- The elbow-shaped housing between a robot's tilt axis (Y) and its tool axis (X). Datum: the point where they cross.
- It swings ±115° in a fork with cheeks at Y ±42 and a throat 54 mm behind the datum.
- Right: the tilt reducer's output face at Y -30, pilot 38 mm, six M5 threads on 27 mm. Its fixed case, 62 mm across, ends at Y -33.
- Left: a hollow journal with a 40 mm pilot and a 55 mm shoulder, held by six M3 screws on 48 mm.
- Front: the tool reducer seats at X 66, pilot 40 mm, flange 70 mm, eight M3 screws on 63 mm.
- Inside: two mitre gears in grease, 32 mm across, their backs 28 mm from the datum.
- Load: 56 N m about Y.
- 300 a year.

Two bores that cross at a right angle decide this part, because the mitre gears run only as true as they do. It is sand cast in A356 round an L-shaped core and milled from three sides. Both main bores are 40 mm, finished from 34 and 32 mm cored holes, so each cleans up fully and clears the gears.

Its side faces lie at Y ±39, 3 mm from the cheeks. The drum on the reducer's side has a radius of 45 mm, 9 mm clear of the throat, and surrounds a 65 mm recess for the fixed case. Toward the journal it narrows to 33 mm radius to save weight.

A 7 mm wall takes the reducer's torque. Its screws go in through the journal's bore, before the journal closes it: 56 N m on a 13.5 mm radius is about 0.7 kN for each of six. A boss on top has an M8 grease port.

The model, in FreeCAD:

```python
"""Wrist body."""

import math

import FreeCAD as App
import Part
from FreeCAD import Vector

STOCK = 3
LEAD = 0.5
PITCH = {3: 0.5, 8: 1.25}
CLEAR = {5: 5.5}
CENTRE = ((0, 0),)
FORK_GAP = 42
J5_PILOT = 62
J5_OUTPUT_Y = -30
J5_OUTPUT_D = 38
J5_OUTPUT_PCD = 27
WRIST_WALL_Y = -23
WRIST_HALF, WRIST_DRUM_R, WRIST_DRUM_Y, WRIST_HUB_R, WRIST_NOSE, WRIST_BORE = FORK_GAP - STOCK, 45, -10, 33, 66, 40
J6_FLANGE_D = 70
J6_CASE_PCD = 63
TRUNNION_HEAD = 60
TRUNNION_PCD = 48
WAYS = {"+X": (1, 0, 0), "+Y": (0, 1, 0), "-Y": (0, -1, 0), "+Z": (0, 0, 1)}
POINT = math.tan(math.radians(20))


def facing(way, x=0, y=0, z=0):
    """The plane through a point that looks along an axis."""
    normal = Vector(*WAYS[way])
    x_dir = Vector(0, 1, 0) if "X" in way else Vector(1, 0, 0)
    return App.Placement(Vector(x, y, z), App.Rotation(x_dir, normal.cross(x_dir), normal, "ZXY"))


def polar(r, degrees):
    return r * math.cos(math.radians(degrees)), r * math.sin(math.radians(degrees))


def bolt_circle(pcd, count):
    return [polar(pcd / 2, 180 / count + 360 * k / count) for k in range(count)]


def polygon(points):
    """A face through (u, v) corners; a third number rounds that corner."""
    corners = [Vector(p[0], 0, p[1]) for p in points]
    edges, ends = [], []
    for k, p in enumerate(points):
        c = corners[k]
        if len(p) == 2:
            ends.append((c, c))
            continue
        r = p[2]
        a = (corners[k - 1] - c).normalize()
        b = (corners[(k + 1) % len(corners)] - c).normalize()
        half = a.getAngle(b) / 2
        reach = r / math.tan(half)
        middle = c + (a + b).normalize() * (r / math.sin(half) - r)
        ends.append((c + a * reach, middle, c + b * reach))
    for end, after in zip(ends, ends[1:] + ends[:1]):
        if len(end) == 3:
            edges.append(Part.Arc(*end).toShape())
        edges.append(Part.LineSegment(end[-1], after[0]).toShape())
    return Part.Face(Part.Wire(edges))


def turned(profile, plane):
    """A (radius, height) profile revolved about the plane's normal."""
    solid = polygon(profile).revolve(Vector(0, 0, 0), Vector(0, 0, 1), 360)
    return solid.transformed(plane.toMatrix())


def spot_on(plane, at):
    return plane * App.Placement(Vector(at[0], at[1], 0), App.Rotation())


def seat(plane, d, depth, lead=0):
    r = d / 2
    mouth = [(r + lead, 0), (r, -lead)] if lead else [(r, 0)]
    return [turned([(0, 0), *mouth, (r, -depth), (0, -depth)], plane)]


def drill(plane, spots, d, depth):
    return [turned([(0, 0), (d / 2, 0), (d / 2, -depth), (0, -depth)], spot_on(plane, at)) for at in spots]


def tap(plane, spots, d, depth, spare=3):  # spare: pitches of plain hole under the thread
    core = {8: 6.8}.get(d, d - PITCH[d]) / 2
    deep = depth + spare * PITCH[d]
    profile = [(0, 0), (d / 2, 0), (d / 2, -depth), (core, -depth), (core, -deep), (0, -deep - core * POINT)]
    return [turned(profile, spot_on(plane, at)) for at in spots]


def zero_mark(plane, depth=1.5):
    """A flat-bottomed dimple; the two at a joint's seam stand side by side at its zero."""
    return seat(plane, 3, depth)


def wrist_body():
    drum = turned([
        (0, -WRIST_HALF),
        (WRIST_DRUM_R, -WRIST_HALF),
        (WRIST_DRUM_R, WRIST_DRUM_Y, 7),
        (WRIST_HUB_R, WRIST_DRUM_Y + 3, 3),
        (WRIST_HUB_R, WRIST_HALF - 4),
        (TRUNNION_HEAD / 2, WRIST_HALF),
        (0, WRIST_HALF),
    ], facing("+Y"))
    nose = turned([
        (0, 0),
        (24, 0),
        (J6_FLANGE_D / 2, WRIST_NOSE - 12, 20),
        (J6_FLANGE_D / 2, WRIST_NOSE),
        (0, WRIST_NOSE),
    ], facing("+X"))
    # a cast boss that widens toward its root
    boss = Part.makeCone(9.5, 8.5, 10, Vector(0, 10, WRIST_HUB_R + 2 - 10))
    return drum.fuse(nose).removeSplitter().fuse(boss).removeSplitter()


WRIST_PLUG = facing("+Z", 0, 10, WRIST_HUB_R + 2)
right = facing("-Y", y=-WRIST_HALF)
left = facing("+Y", y=WRIST_HALF)
front = facing("+X", WRIST_NOSE)

cuts = []
# room for the reducer
cuts += seat(right, J5_PILOT + 3, WRIST_HALF + J5_OUTPUT_Y - 2)
# output pilot
cuts += seat(facing("-Y", y=J5_OUTPUT_Y - 2), J5_OUTPUT_D, 2, LEAD)
# output screw holes
cuts += drill(facing("-Y", y=J5_OUTPUT_Y), bolt_circle(J5_OUTPUT_PCD, 6), CLEAR[5], 9)
# trunnion bore
cuts += seat(left, WRIST_BORE, WRIST_HALF - WRIST_WALL_Y, LEAD)
# trunnion threads
cuts += tap(left, bolt_circle(TRUNNION_PCD, 6), 3, 10)
# J6 bore
cuts += seat(front, WRIST_BORE, WRIST_NOSE - 8, LEAD)
# J6 case threads
cuts += tap(front, bolt_circle(J6_CASE_PCD, 8), 3, 8)
# grease port
cuts += tap(WRIST_PLUG, CENTRE, 8, 19)
# zero mark
cuts += zero_mark(facing("+Z", 0, 6 - WRIST_HALF, WRIST_DRUM_R))

result = wrist_body().cut(cuts).removeSplitter()
Part.show(result)
```
